An omni wheel has two identical rows of four rollers, set back to back with one turned over and standing 45 degrees on. This plate closes a row on the side that faces the other row. From the row's seam plane, the other row's seam is 12.1 mm away, and its rollers reach 6.5 mm back from there, no nearer the axis than 11 mm. In the seam lie four 2 mm pins, 24 mm long, 17.5 mm from the axis, with rollers 13 mm thick and 19.5 mm long. Four M2 screws arrive at 17.8 mm radius between the rollers and reach 4.6 mm past the seam. The drive spigot is 8 mm round with flats 6.4 mm apart, 22.5 degrees from the line of two screws. Wheel diameter is 48 mm, the load on one roller up to 29 N, and 3,000 plates are needed a year.

One moulding has to serve both rows, so everything on its back must mate with its own copy turned over. Two pegs stand opposite each other at 7.1 mm radius, with two holes a quarter turn on, and each plate's pegs enter the other's holes.

PA6 is moulded with the parting on the seam, which forms half of each pin bed. An 18 mm boss, 6.05 mm high, sets the row spacing. The lobes are only 5 mm thick, so the other row's rollers pass with 0.6 mm to spare.

The screws need metal threads to survive repairs. Each lobe has a hexagonal pocket 3.92 mm across flats that grips a 4 mm nut, behind a flared mouth that guides it in. A 3 mm deep ring pocket round the bore keeps the thick middle from sinking, and leaves a sleeve to bear on the spigot.

CAD program (build123d, mm):

```python
"""Wheel inner plate. It holds the nuts, and has two pegs and two holes that locate it on the other row; the hub cap keeps both rows on the hub."""

import math
from build123d import *

WHEEL_D = 48
ROW_PITCH = 12.1
ROLLERS = 4
ROLLER_D = 13
ROLLER_R = (WHEEL_D - ROLLER_D) / 2
PIN_D, PIN_L = 2, 24
PIN_PLAY, PIN_LEAD = 0.1, 0.4  # a ramp at each end of its bed centres the pin
PLATE_D, PLATE_T = 46.6, 5
GAP_W, GAP_FLOOR, GAP_CORNER, GAP_FILLET = 20, 10.4, 12.3, 2.5  # a roller's gap in the plate
DRAFT = 1
LOBE_SCREW_R = 17.8
LOBE_HEAD_DEPTH = 1.6
LOBE_NUT_AF, LOBE_NUT_DEPTH, LOBE_NUT_LEAD = 3.92, 2.2, 20  # the pocket grips its nut, behind a mouth of that angle
LOBE_HOLE = 2.2
RIM_W, CROWN_H, CROWN_SLOPE = 5.3, 5.8, 3  # the lobes' rounded rim; the outer plate's face rises gently from it to the hub cap
INNER_BOSS_D = 18
CORING_W, CORING_FILLET, CORING_ROOT, CORING_DEPTH, SLEEVE_D = 17.6, 2.5, 0.6, 3, 11.4
LOBE_CORING_D, LOBE_CORING_R, LOBE_CORING_DEPTH = 4, 11, 3.5
PEG_D, PEG_L, PEG_R, PEG_HOLE = 2, 2.5, 7.1, 2.2
KEY_ANGLE = 90 / ROLLERS  # the bore's flats lie so, and a row turned over stands 45 degrees on
RECESS_D, RECESS_FLOOR, RECESS_ROOT = 14.3, 2, 0.3  # takes the hub cap, or on the motor's side the hub; its floor lies so far from the seam
SPIGOT_D = 8
SPIGOT_AF = 6.4
SPIGOT_PLAY = 0.1
NUTS = {2: (4, 1.6), 3: (5.5, 2.4)}
UP = (Align.CENTER, Align.CENTER, Align.MIN)


def two_flats(d, across, angle=0):
    """A round section with two flats that run along angle."""
    with BuildSketch(mode=Mode.PRIVATE) as section:
        Circle(d / 2)
        Rectangle(2 * d, across, rotation=angle, mode=Mode.INTERSECT)
    return section.sketch


def plate_body(outer):
    """A cross of four lobes on x and y, with the rollers' gaps between; the seam is on z = 0. The outer plate is crowned round a recess, the inner has a boss."""
    height, shoulder = CROWN_H if outer else ROW_PITCH / 2, (PLATE_D / 2 - RIM_W, PLATE_T)
    root, mouth = (RECESS_D / 2, RECESS_FLOOR), (RECESS_D / 2 + (CROWN_H - RECESS_FLOOR) * math.tan(math.radians(DRAFT)), CROWN_H)
    with BuildPart(mode=Mode.PRIVATE) as plate:
        with BuildSketch(Plane.XZ) as section:
            with BuildLine():
                if outer:
                    Polyline((PLATE_D / 2, 0), (0, 0), (0, RECESS_FLOOR), root, mouth)
                    side = TangentArc(mouth, shoulder, tangent=(1, -math.tan(math.radians(CROWN_SLOPE))))
                else:
                    side = Polyline((PLATE_D / 2, 0), (0, 0), (0, height), (INNER_BOSS_D / 2 - 0.3, height), (INNER_BOSS_D / 2, PLATE_T), shoulder)
                TangentArc(shoulder, (PLATE_D / 2, 0), tangent=side % 1)
            make_face()
            if outer:
                fillet(section.vertices().sort_by_distance((*root, 0))[0], RECESS_ROOT)
        revolve(axis=Axis.Z)
        with BuildSketch(mode=Mode.PRIVATE) as gap:
            with BuildLine():
                Polyline((GAP_CORNER, GAP_W / 2), (PLATE_D, GAP_W / 2), (PLATE_D, -GAP_W / 2), (GAP_CORNER, -GAP_W / 2))
                ThreePointArc((GAP_CORNER, -GAP_W / 2), (GAP_FLOOR, 0), (GAP_CORNER, GAP_W / 2))
            make_face()
            fillet(gap.vertices().group_by(Axis.X)[0], GAP_FILLET)
        cutter = extrude(gap.sketch, amount=height, dir=(0, 0, 1), taper=-DRAFT, mode=Mode.PRIVATE)
        with PolarLocations(0, ROLLERS, 180 / ROLLERS):
            add(cutter, mode=Mode.SUBTRACT)
    return plate.part


def pin_bed():
    """Half a pin's seat along y, with a ramp at each end."""
    r, end = (PIN_D + PIN_PLAY) / 2, (PIN_L + 3 * PIN_PLAY) / 2
    with BuildPart(mode=Mode.PRIVATE) as bed:
        with BuildSketch(Plane.YZ):
            Polygon((0, 0), (end + PIN_LEAD, 0), (end, 1.5 * PIN_LEAD), (end, PIN_D), (0, PIN_D), align=None)
            mirror(about=Plane.YZ)
        extrude(amount=PIN_D, both=True)
        Cylinder(r, 2 * PIN_L, rotation=(90, 0, 0), mode=Mode.INTERSECT)
    return bed.part


def plate_hollows(outer):
    """What is cored from the seam side: bore, pin beds, screw holes, and a pocket in each lobe (outer plate) or a ring pocket (inner plate)."""
    bed = pin_bed()
    key_angle, bore_l = (KEY_ANGLE, RECESS_FLOOR) if outer else (-KEY_ANGLE, ROW_PITCH / 2)
    with BuildPart(mode=Mode.PRIVATE) as hollows:
        if outer:
            with PolarLocations(LOBE_CORING_R, ROLLERS):
                Cone(LOBE_CORING_D / 2, LOBE_CORING_D / 2 - 0.1, LOBE_CORING_DEPTH, align=UP)
        else:
            with BuildSketch():
                RectangleRounded(CORING_W, CORING_W, CORING_FILLET, rotation=180 / ROLLERS)
            extrude(amount=CORING_DEPTH, taper=2 * DRAFT)
            Cone(SLEEVE_D / 2, SLEEVE_D / 2 + 0.1, CORING_DEPTH, align=UP, mode=Mode.SUBTRACT)
        fillet(hollows.edges().group_by(Axis.Z)[-1], CORING_ROOT)
        shrink = 2 * bore_l * math.tan(math.radians(DRAFT / 2))
        bore = two_flats(SPIGOT_D + SPIGOT_PLAY + shrink, SPIGOT_AF + SPIGOT_PLAY + shrink, key_angle)
        extrude(bore, amount=bore_l, dir=(0, 0, 1), taper=DRAFT / 2)
        with PolarLocations(ROLLER_R, ROLLERS, 180 / ROLLERS):
            add(bed)
        with PolarLocations(LOBE_SCREW_R, ROLLERS):
            Cylinder(LOBE_HOLE / 2, PLATE_T - LOBE_HEAD_DEPTH, align=UP)
    return hollows.part


with BuildPart() as plate:
    add(plate_body(outer=False))
    add(plate_hollows(outer=False), mode=Mode.SUBTRACT)
    for height, angle in ((0, DRAFT), (NUTS[2][1], LOBE_NUT_LEAD)):
        with BuildSketch(Plane.XY.offset(PLATE_T - LOBE_NUT_DEPTH + height)):
            with PolarLocations(LOBE_SCREW_R, ROLLERS):
                RegularPolygon(LOBE_NUT_AF / 2, 6, major_radius=False, rotation=30)
        extrude(amount=LOBE_NUT_DEPTH - height + 0.5, taper=-angle, mode=Mode.SUBTRACT)
    with Locations((0, 0, ROW_PITCH / 2)):
        with PolarLocations(PEG_R, 2, -KEY_ANGLE + 45):
            Cylinder(PEG_D / 2, PEG_L, align=UP)
        with PolarLocations(PEG_R, 2, -KEY_ANGLE - 45):
            Hole(PEG_HOLE / 2, ROW_PITCH / 2)
    chamfer(plate.edges().group_by(Axis.Z)[-1], 0.3)

result = plate.part
```
